We need 300 covers a year to close the belt side of a robot's shoulder against coolant mist and knocks. The cheek that it closes is flat and pear-shaped: radius 81 mm about the shoulder axis, and radius 61 mm about a point 67 mm behind and 154 mm below it, joined by a straight line behind and a hollow of radius 640 mm in front. Its rim is 6 mm wide and takes a 1 mm gasket. Seven M4 threads lie, forward and up from the shoulder axis, at (36, 66), (−67, 34), (−99, −68), (−121, −166), (−49, −206.5), (12.5, −121) and (64, −40) mm. Above the cheek's face, the clamp screw on the shoulder axis stands 19.8 mm high. A motor pulley, Ø62, stands 17 mm high at (−64, −149). The arm passes between machine guards, so the cover may stand out 45 mm at most.

The clamp screw decides the depth. With the gasket squeezed to 0.85 mm, a cover 24 mm deep with a 3.5 mm wall has its inside 21.4 mm above the cheek. That leaves 1.6 mm over the screw and stays far below the 45 mm allowed.

The outline follows the cheek. From 2 mm above the rim, the flank leans inward by 19 mm up to the top. It sheds coolant, has no corner to catch on a guard, and draws easily from the sand. The motor pulley still fits under it.

It is sand-cast in A356, which needs only a simple pattern at 300 a year. The rim is then faced for the gasket.

The screws stand in bosses inside the bevel. Their heads sit in Ø8 recesses, 4 mm above the rim, so short screws do. The recesses open onto the sloping flank, but no head reaches past the cover's outline.

The part in build123d (millimetres):

```python
"""Shoulder cover left. The origin lies on the shoulder axis, in the plane of the rim; X points forward, Y down and Z outward."""

import math
from collections import namedtuple
from build123d import *

J2_X, J2_Z = 68, 490
BELT_SIDE, CABLE_SIDE = SIDES = (1, -1)
STOCK = 2
LEAD_IN = 0.5
CLEAR = {3: 3.4, 4: 4.5, 5: 5.5, 6: 6.6, 8: 9, 10: 11}
HEAD = {3: 5.5, 4: 7, 5: 8.5, 6: 10, 8: 13, 10: 16}
TURRET_WALL = 6
CHEEK = [(J2_X, J2_Z, 81), (1, 336, 61), (645, 56, -640)]  # circles that the outline wraps; a negative radius is hollow
CHEEK_SCREWS = [(104, 556), (1, 524), (-31, 422), (-53, 324), (19, 283.5), (80.5, 369), (132, 450)]
Cover = namedtuple("Cover", "depth bevel wall rim screw seat")
SHOULDER_COVER = Cover(24, 19, 3.5, TURRET_WALL, 4, 4)


def below(z, x=0, y=0):
    return Pos(x, y, z) * Rot(180, 0, 0)


def up(z):
    return Pos(0, 0, z)


def spots(place, points):
    return [place * Pos(*p) for p in points]


def outline(circles, inset=0.0):
    """The face inside a band that is wrapped anticlockwise round circles (x, y, r)."""
    circles, runs = [(x, y, r - inset) for x, y, r in circles], []
    for (x0, y0, r0), (x1, y1, r1) in zip(circles, circles[1:] + circles[:1]):
        runs.append(math.atan2(y1 - y0, x1 - x0) - math.acos((r0 - r1) / math.hypot(x1 - x0, y1 - y0)))
    point = lambda c, a: Vector(c[0] + c[2] * math.cos(a), c[1] + c[2] * math.sin(a))
    edges = []
    for k, c in enumerate(circles):
        a, b = runs[k - 1], runs[k]
        turn = (b - a) % math.tau if c[2] > 0 else -((a - b) % math.tau)
        edges.append(Edge.make_three_point_arc(point(c, a), point(c, a + turn / 2), point(c, b)))
        edges.append(Edge.make_line(point(c, b), point(circles[(k + 1) % len(circles)], b)))
    return Face(Wire(edges))


def rod(place, d, length):
    """A cylinder that stands on a place; a negative length goes into it."""
    return place * up(min(length, 0)) * Solid.make_cylinder(d / 2, abs(length))


def cone(place, d0, d1, length):
    return place * Solid.make_cone(d0 / 2, d1 / 2, length)


def take(*solids):
    add(list(solids), mode=Mode.SUBTRACT)


Feature = namedtuple("Feature", "kind places d depth region")
FEATURES = []


def noted(kind, places, d=0, depth=0, region=None):
    FEATURES.append(Feature(kind, places if isinstance(places, list) else [places], d, depth, region))
    return FEATURES[-1].places


def faced(place, stock=STOCK + 3):
    """All that stands above a plane is milled away."""
    noted("face", place, depth=stock)
    take(rod(place, 1200, stock))


def bored(places, d, depth, seat=False):
    """A milled round recess; a seat is finished to H7 and has a lead-in."""
    places = noted("seat" if seat else "round", places, d, depth)
    take(*(rod(p, d, -depth) for p in places))
    if seat:
        take(*(cone(p * up(-LEAD_IN), d, d + 2 * LEAD_IN, LEAD_IN) for p in places))


def drill_shape(d, depth):
    """A drilled hole with its 140 degree point."""
    point = d / 2 * math.tan(math.radians(20))
    return Solid.revolve(Face(Wire.make_polygon([(0, 0, 0), (d / 2, 0, 0), (d / 2, 0, -depth), (0, 0, -depth - point)])), 360, Axis.Z)


def drilled(places, d, depth, kind="drill"):
    take(*(p * drill_shape(d, depth) for p in noted(kind, places, d, depth)))


def cast(skin, rooms=()):
    """The raw casting: its skin less its cores."""
    noted("cast", Pos(), region=(skin, rooms))
    add(skin)
    if rooms:
        take(*rooms)


def dome(circles, cover, inset, low):
    """The bevelled body of a cover, or with its wall as inset the room inside it."""
    slope = cover.bevel / (cover.depth - 2)
    lean, top = inset * math.hypot(1, slope), cover.depth - inset
    levels = [(low, 0 if not inset else cover.rim), (2, 0.2)] if not inset else [(low, max(lean, cover.rim) - 0.3), (2 + max(cover.rim - lean, 0) / slope, max(lean, cover.rim))]
    levels.append((top, lean + slope * (top - 2)))
    solid = Solid.make_loft([up(z) * outline(circles, i).outer_wire() for z, i in levels], ruled=True)
    return solid.fillet(6 - inset, solid.edges().group_by(Axis.Z)[-1])


def finish_cover(skin, hollow, cover, screws):
    """Bosses inside the bevel, the faced rim, and sunk screws."""
    room = hollow - [cone(Pos(*p, -STOCK - 2), HEAD[cover.screw] + 4, HEAD[cover.screw] + 6, cover.depth + 6) for p in screws]
    cast(skin, [max(room.solids(), key=lambda s: s.volume)])
    faced(below(0))
    bored(spots(up(cover.depth), screws), HEAD[cover.screw] + 1, cover.depth - cover.seat)
    drilled(spots(up(cover.seat), screws), CLEAR[cover.screw], cover.seat + 0.1)


def plain_cover(circles, cover, screws):
    with BuildPart() as shell:
        finish_cover(dome(circles, cover, 0, -1.5), dome(circles, cover, cover.wall, -2.5), cover, screws)
    return shell.part


def cheek_of(s):
    """A cheek's outline and screws as seen from outside, about the shoulder axis (J2); on the belt side Y points down."""
    return [(x - J2_X, s * (J2_Z - z), r) for x, z, r in CHEEK][::-s], [(x - J2_X, s * (J2_Z - z)) for x, z in CHEEK_SCREWS]


circles, screws = cheek_of(BELT_SIDE)

result = plain_cover(circles, SHOULDER_COVER, screws)
```
